- A finger lifts this part, then slides it to move a bolt on a dog pen's door. Let go, it must fall back by its own weight.
- Datum: the axis of the bolt, which is 6 mm thick and horizontal. Attach to its underside.
- The bolt runs in a wire guide whose two side wires have inner faces 60 mm apart. The handle moves between them and stops on them. Travel needed: at least 30 mm.
- At the guide's middle, 32 mm down, a 4 mm peg points outward. The handle must hang wholly on one side of it at each end of travel, with under 5 mm of slack.
- The guide reaches 34 mm down. Fingers need at least 60 mm below that.
- The lower edge of the door is 165 mm below the axis.
- Light finger loads. Outdoors.
- Quantity: 60,000 a year.

The 60 mm between the guide's side wires must hold the handle's width and its travel. A U of 4 mm wire, 23 mm between axes, is 27 mm wide and leaves 33 mm to move. At either end of travel one leg touches a side wire and the other hangs 1 mm from the peg.

The U is 118 mm deep to the wire's axis, which leaves 86 mm below the guide for a finger and 45 mm above the door's lower edge. A full half-round joins the legs, so there is no corner to catch a hand. About 243 mm of wire weighs 24 g, and this weight brings the handle down.

It is S355 wire, formed on the CNC wire bender. Its two square-cut ends are butt welded under the bolt. Handle and bolt are zinc plated together, then powder coated on the door.

The part in OpenSCAD (millimetres):

```openscad
// Latch handle.

$fn = 96;

BOLT_D = 6;
LATCH_D = 4;
HANDLE_W = 23;
HANDLE_L = 118;

x = HANDLE_W / 2;
eps = 0.01;

module leg() {
    bottom = -HANDLE_L + x - eps;
    translate([0, 0, bottom])
        cylinder(d = LATCH_D, h = -BOLT_D / 2 - bottom);
}

module bend() {
    translate([0, 0, -HANDLE_L + x])
        rotate([-90, 0, 0])
            rotate_extrude(angle = 180)
                translate([x, 0])
                    circle(d = LATCH_D);
}

union() {
    for (side = [-1, 1])
        translate([side * x, 0, 0])
            leg();
    bend();
}
```
